This insulating cover guards three live 600 V tubes at the middle of a cabinet section, keeps them in their channels and lets plug-in units through; with units out, a 12 mm test finger must reach nothing live. From its middle and its rear seating plane, the tubes, 19.05 mm thick, stand upright at x 0 and ±101.6 with axes 24.8 mm behind; fork jaws enter 12.75 mm either side of each tube at heights ±82.55 and ±247.65. Pairs of joint nuts, 38.1 mm apart with 23 mm washers, lie at (-101.6, 165.1), (0, 0) and (101.6, -165.1), with bolt tips 4.2 mm in front of the plane, and must be checked from the front behind swinging flaps. The cover seats on a moulded support, whose face is closed along both edges, and is held by four #10 screws at (±50.8, ±165.1). An earth bar is held at x -143, 25.5 mm in front, at heights ±165.1; like covers follow every 660.4 mm, and 2,000 a year are needed.

Twenty-four slots, seven windows and the tube supports in one piece call for injection moulding, in flame-retardant polycarbonate.

The slots are 11.5 × 38 mm, so the 12 mm finger stays out. It does pass the four 16 × 22 mm shutter windows near the right edge, but meets only the support's closed face behind them. Between phases the slots lie 64.6 mm apart, and half-round flutes lengthen the surface path further. Walls are about 3 mm; the 7 mm bands are cored from behind to keep them even.

Hollow spines reach 15.1 mm behind the seating plane, 0.15 mm short of the tubes, which can slide as they warm but not spring forward. They are left out at the joints. There, windows of 34 × 74 mm admit a socket, and a rim 11.5 mm above the plane lets the flap swing over the 7.4 mm flutes.

Gusseted stands at the left edge carry the earth bar; the right edge has a like pair. The cover is 658.9 mm long, which leaves a 1.5 mm seam for growth.

The model, in CadQuery:

```python
"""Centre bus cover, drawn face up: z = 0 is the rear seating plane, z points to the front and y up the section.

BAR_Y, TUBE_Y, SUPPORT_Y and BLADE_Y are depths from the front of the section.
"""

import cadquery as cq
from math import atan2, degrees, hypot, radians, sqrt, tan

WIDTH = 508
PITCH = 165.1
CLEAR_10 = 5.5
PHASE_PITCH = 101.6
COLUMNS = [PHASE_PITCH * k for k in (-1, 0, 1)]
BETWEEN = (-PHASE_PITCH / 2, PHASE_PITCH / 2)
CROSSINGS = [(PHASE_PITCH * k, -PITCH * k) for k in (-1, 0, 1)]  # L1 top left to L3 bottom right
BAR_Y = 312
TUBE_D = 19.05
SPACER_T = 12.7
TUBE_Y = BAR_Y - SPACER_T - TUBE_D / 2
SUPPORT_Y = 265
SUPPORT_HALF = 146
DRAFT, RIB_DRAFT, PIN_DRAFT = 1.5, 1, 0.6
SHUT_OFF = 4  # draft where the halves of a mould slide onto each other
BUS_COVER_HALF, BUS_COVER_LENGTH, SEAM = SUPPORT_HALF, 4 * PITCH, 1.5  # the seams let the covers grow as they warm
WALL, FACE, FLANK, BLEND = 3, 7, 8, 0.8  # floor of the pockets, top of the ribs, slope of their sides, and radius at root and crest
FIELD, BAND, CROSS_RIB, CROSS_RIB_RISE = 129, 18, 2.4, 30.5
COLUMN_LAND, STAB_LAND, CAP_SEAT = 16, 12, 10
STAB_SLOT, STAB_SLOT_X = (11.5, 38), 12.75  # keeps out the 12 mm test finger of IEC 60529
COVER_ROWS = [PITCH * (k - 1.5) for k in range(4)]
BAND_CORE, BORDER_CORE, STAB_CORE, COVER_BOSS = 14, (132, 143), (7.6, 46), 10.5  # the ribs are hollow behind
DAM_X = 24  # a wall across each hollow band on both sides of a tube shuts its channel off from the others
SPINE_WIDTH, SPINE_WALL, SPINE_ENDS = COLUMN_LAND, 2, (35.6, 75)  # ends from the middle of a row
SPINE_PLAY = 0.15  # lets the tube slide as it warms
SPINE_DEPTH = TUBE_Y - TUBE_D / 2 - SPINE_PLAY - SUPPORT_Y
FLUTE_LENGTH, FLUTE_SHORT, FLUTE_R, FLUTE_X = 112, 94, 7.4, 6  # lengths between the centres of their round ends
SIGHT, SIGHT_X = (16, 22), 135.5  # windows for shutter mechanisms
STAND_X, STAND_T, STAND_TOP, STAND_FOOT, STAND_GUSSET = 143, 3.3, 33.5, 12, 2.5  # stands for the vertical ground bars
STAND_RISE = (-PITCH, PITCH)
BORDER_X = (FIELD + BUS_COVER_HALF) / 2
SEAM_HOLE, SEAM_HOLE_X = 6, (-BORDER_X, *BETWEEN, BORDER_X)
BUS_COVER_SCREWS = [(x, y) for x in BETWEEN for y in (-PITCH, PITCH)]
ACCESS, ACCESS_RIM, ACCESS_WALL = (34, 74), 4.5, 2.6
FLAP = (49, 88)
FLAP_T = 1.5
FLAP_EAR = (29.5, 37.5)
FLAP_HOLE = 5
FLAP_EAR_R = FLAP[1] / 2 - FLAP_EAR[1]
PIP_D, PIP_SETBACK = 4, 10  # stops the flap, shut and open
FLAP_SIDES = (1, 1, -1)  # the side of each flap's ear
FLAP_RIVETS = [(x + side * FLAP_EAR[0], y + FLAP_EAR[1]) for (x, y), side in zip(CROSSINGS, FLAP_SIDES)]
BLADE_Y = 239.5


def circles(z, d, places):
    return cq.Workplane(origin=(0, 0, z)).pushPoints(places).circle(d / 2)


def rectangles(z, size, places=((0, 0),)):
    return cq.Workplane(origin=(0, 0, z)).pushPoints(places).rect(*size)


def spans(z, *boxes):
    """Rectangles given by their edges: u0, u1, v0, v1."""
    sketch = cq.Workplane(origin=(0, 0, z))
    for u0, u1, v0, v1 in boxes:
        sketch = sketch.moveTo((u0 + u1) / 2, (v0 + v1) / 2).rect(abs(u1 - u0), abs(v1 - v0))
    return sketch


def flared(z, size, height, draft, places=((0, 0),)):
    """Rectangular openings of the given size at z that widen upward with sharp corners."""
    growth = 2 * height * tan(radians(draft))
    return rectangles(z + height, [side + growth for side in size], places).extrude(-height, taper=draft)


def moulded_room(sketch, depth, blend=BLEND, draft=DRAFT):
    """What a core leaves free in a moulding: drafted, and blended round its floor."""
    room = sketch.extrude(depth, taper=draft)
    return room.faces(">Z" if depth > 0 else "<Z").edges().fillet(blend)


COVER_STEPS = [(x, y) for x in COLUMNS for y in COVER_ROWS]


def cover_pockets():
    """The three rows of pockets in a unit step, parted by a land over each tube."""
    inner, outer = CROSS_RIB_RISE - CROSS_RIB / 2, (CROSS_RIB_RISE + CROSS_RIB / 2, (PITCH - BAND) / 2)
    boxes = []
    for land, y0, y1 in ((COLUMN_LAND, -outer[1], -outer[0]), (STAB_LAND, -inner, inner), (COLUMN_LAND, *outer)):
        edges = [-FIELD, *[x + way * land / 2 for x in COLUMNS for way in (-1, 1)], FIELD]
        boxes += [(x0, x1, y0, y1) for x0, x1 in zip(edges[::2], edges[1::2])]
    return spans(FACE, *boxes)


def flute_runs():
    """Middle and length of each pair of flutes; those above a flap's rivet end short."""
    for x, y in [(x, y) for x in BETWEEN for y in COVER_ROWS]:
        short = any(abs(x - rivet_x) < PHASE_PITCH / 4 and 0 < y - rivet_y < PITCH / 2 for rivet_x, rivet_y in FLAP_RIVETS)
        length = FLUTE_SHORT if short else FLUTE_LENGTH
        yield x, y + (FLUTE_LENGTH - length) / 2, length


def flutes(r):
    """Twin half-round flutes between the phases lengthen the creepage."""
    beads = cq.Workplane()
    mid = r * sqrt(0.5)
    for x, y, length in flute_runs():
        for axis in (x - FLUTE_X, x + FLUTE_X):
            bead = (
                cq.Workplane(origin=(axis, y, 0))
                .moveTo(0, -length / 2 - r)
                .threePointArc((-mid, -length / 2 - mid), (-r, -length / 2))
                .lineTo(-r, length / 2)
                .threePointArc((-mid, length / 2 + mid), (0, length / 2 + r))
                .close()
                .revolve(180, (0, 0), (0, 1))
            )
            beads = beads.union(bead)
    return beads


def cover_cores():
    """The rooms behind the bands, borders, flutes and stab lands, which keep the wall even."""
    depth, (inner, outer) = FACE - WALL, BORDER_CORE
    edges = [-BORDER_X, *[x + side * DAM_X + way * CROSS_RIB / 2 for x in COLUMNS for side in (-1, 1) for way in (-1, 1)], BORDER_X]
    bands = spans(0, *[(*xs, PITCH * k - BAND_CORE / 2, PITCH * k + BAND_CORE / 2) for xs in zip(edges[::2], edges[1::2]) for k in range(-2, 3)])
    borders = rectangles(0, (outer - inner, BUS_COVER_LENGTH + BAND), [(way * BORDER_X, 0) for way in (-1, 1)])
    return (
        moulded_room(bands, depth, draft=SHUT_OFF)
        .union(moulded_room(borders, depth, draft=SHUT_OFF))
        .union(moulded_room(rectangles(0, STAB_CORE, COVER_STEPS), depth))
        .cut(circles(0, COVER_BOSS, BUS_COVER_SCREWS).extrude(depth, taper=-DRAFT))
        .union(flutes(FLUTE_R - WALL))
    )


def ground_stand():
    """A gusseted lug at the right edge of the cover; a vertical ground bar is screwed to its outer face."""
    foot, height = STAND_X - STAND_FOOT, STAND_TOP - FACE
    root = STAND_X - STAND_T - (SUPPORT_Y - BLADE_Y - FACE - CLEAR_10) * tan(radians(PIN_DRAFT))
    slope = (
        cq.Workplane("XZ", origin=(0, BAND, 0))
        .polyline([(foot, FACE + 1), (root, STAND_TOP), (foot, STAND_TOP)])
        .close()
        .extrude(2 * BAND)
    )
    hole = cq.Workplane("YZ", origin=(foot, 0, 0)).center(0, SUPPORT_Y - BLADE_Y).circle(CLEAR_10 / 2).extrude(STAND_FOOT)
    return (
        spans(FACE, (foot, BUS_COVER_HALF, -BAND / 2, BAND / 2))
        .extrude(height, taper=PIN_DRAFT)
        .cut(flared(FACE, (root, BAND - 2 * STAND_GUSSET), height, PIN_DRAFT, [(root / 2, 0)]))
        .cut(slope)
        .cut(spans(FACE, (STAND_X, BUS_COVER_HALF, -BAND, BAND)).extrude(height))
        .cut(hole)
    )


def cover_step():
    """One unit step between raised bands, with three pairs of stab slots and the seats of their caps."""
    half = BUS_COVER_HALF - FACE * tan(radians(DRAFT))
    step = (
        cq.Workplane("XZ")
        .polyline([(-BUS_COVER_HALF, 0), (BUS_COVER_HALF, 0), (half, FACE), (-half, FACE)])
        .close()
        .extrude(PITCH / 2, both=True)
        .cut(cover_pockets().extrude(WALL - FACE, taper=FLANK))
    )
    reach = FIELD + 1, (PITCH - BAND) / 2 + 1
    pocket_field = cq.selectors.BoxSelector((-reach[0], -reach[1], WALL - 1), (*reach, FACE + 1))
    step = step.edges("#Z").edges(pocket_field).fillet(BLEND)
    seats = [(x, way * CROSS_RIB_RISE) for x in COLUMNS for way in (-1, 1)]
    slots = [(x + way * STAB_SLOT_X, 0) for x in COLUMNS for way in (-1, 1)]
    return (
        step.cut(rectangles(FACE, (2 * FLUTE_X, FLUTE_SHORT), [(x, 0) for x in BETWEEN]).extrude(-WALL))  # the flutes part the cross ribs
        .cut(circles(FACE, CAP_SEAT, seats).extrude(WALL - FACE, taper=DRAFT))
        .cut(flared(0, STAB_SLOT, FACE, DRAFT, slots))
        .cut(flared(0, SIGHT, FACE, SHUT_OFF, [(SIGHT_X, 0)]))
    )


def cover_plate():
    """Four unit steps, fluted between the phases and cored from behind."""
    ends = [way * BUS_COVER_LENGTH / 2 for way in (-1, 1)]
    seam_holes = [(x, y) for x in SEAM_HOLE_X for y in ends] + [(x, 0) for x in SEAM_HOLE_X[::3]]
    step = cover_step()
    plate = cq.Workplane()
    for y in COVER_ROWS:
        plate = plate.union(step.translate((0, y, 0)))
    return (
        plate.union(flutes(FLUTE_R))
        .cut(cover_cores())
        .cut(flared(0, (WIDTH, SEAM), FACE, DRAFT, [(0, y) for y in ends]))
        .cut(circles(0, SEAM_HOLE, seam_holes).extrude(FACE))
        .cut(circles(0, CLEAR_10, BUS_COVER_SCREWS).extrude(FACE))
    )


def cover_spines(inset=0):
    """Hollow spines behind the face hold the tubes down. At the places of the crossings there are none."""
    near, far = SPINE_ENDS
    runs = [(x, y + way * (near + far) / 2, far - near) for x, y in COVER_STEPS for way in (-1, 1)]
    runs = [run for run in runs if not any(run[0] == x and abs(run[1] - y) < PITCH / 2 for x, y in CROSSINGS)]
    return [(x - SPINE_WIDTH / 2 + inset, x + SPINE_WIDTH / 2 - inset, y - length / 2 + inset, y + length / 2 - inset) for x, y, length in runs]


def cover_lugs():
    """What stands off the plate: the spines behind it, and the stands in front."""
    lugs = spans(FACE - WALL, *cover_spines()).extrude(WALL - FACE - SPINE_DEPTH, taper=DRAFT)
    stand = ground_stand()
    for y in STAND_RISE:
        for turn in (0, 180):
            lugs = lugs.union(stand.rotate((0, 0, 0), (0, 0, 1), turn).translate((0, y, 0)))
    return lugs


def flap_seats():
    """A rim for the window over each crossing joint, with a boss and a stop for its flap; webs tie the stop to both."""
    seat = FACE + ACCESS_RIM
    pips = [(x - side * PIP_SETBACK, y + FLAP_EAR_R + PIP_D / 2) for (x, y), side in zip(FLAP_RIVETS, FLAP_SIDES)]
    seats = (
        rectangles(0, [size + 2 * ACCESS_WALL for size in ACCESS], CROSSINGS)
        .extrude(seat, taper=RIB_DRAFT)
        .union(circles(WALL, FLAP_HOLE + 2 * ACCESS_WALL, FLAP_RIVETS).extrude(seat - WALL, taper=DRAFT))
        .union(circles(seat + FLAP_T, PIP_D, pips).extrude(WALL - seat - FLAP_T, taper=-PIN_DRAFT))
    )
    for pip, rivet in zip(pips, FLAP_RIVETS):
        for end in (rivet, (pip[0], rivet[1])):
            dx, dy = end[0] - pip[0], end[1] - pip[1]
            web = (
                cq.Workplane(origin=(pip[0] + dx / 2, pip[1] + dy / 2, WALL))
                .slot2D(hypot(dx, dy) + ACCESS_WALL, ACCESS_WALL, degrees(atan2(dy, dx)))
                .extrude(seat - WALL, taper=PIN_DRAFT)
            )
            seats = seats.union(web)
    return seats


crossing_room = (SPINE_WIDTH - 2 * SPINE_WALL, PITCH - 2 * (SPINE_ENDS[0] + SPINE_WALL))
cover = (
    cover_plate()
    .cut(rectangles(FACE, crossing_room, CROSSINGS).extrude(WALL - FACE, taper=DRAFT))
    .union(cover_lugs())
    .union(flap_seats())
    .cut(moulded_room(spans(FACE, *cover_spines(SPINE_WALL)), WALL - FACE - SPINE_DEPTH))
    .cut(flared(0, ACCESS, FACE + ACCESS_RIM, RIB_DRAFT, CROSSINGS))
    .cut(circles(0, FLAP_HOLE, FLAP_RIVETS).extrude(FACE + ACCESS_RIM))
)

result = cover
```
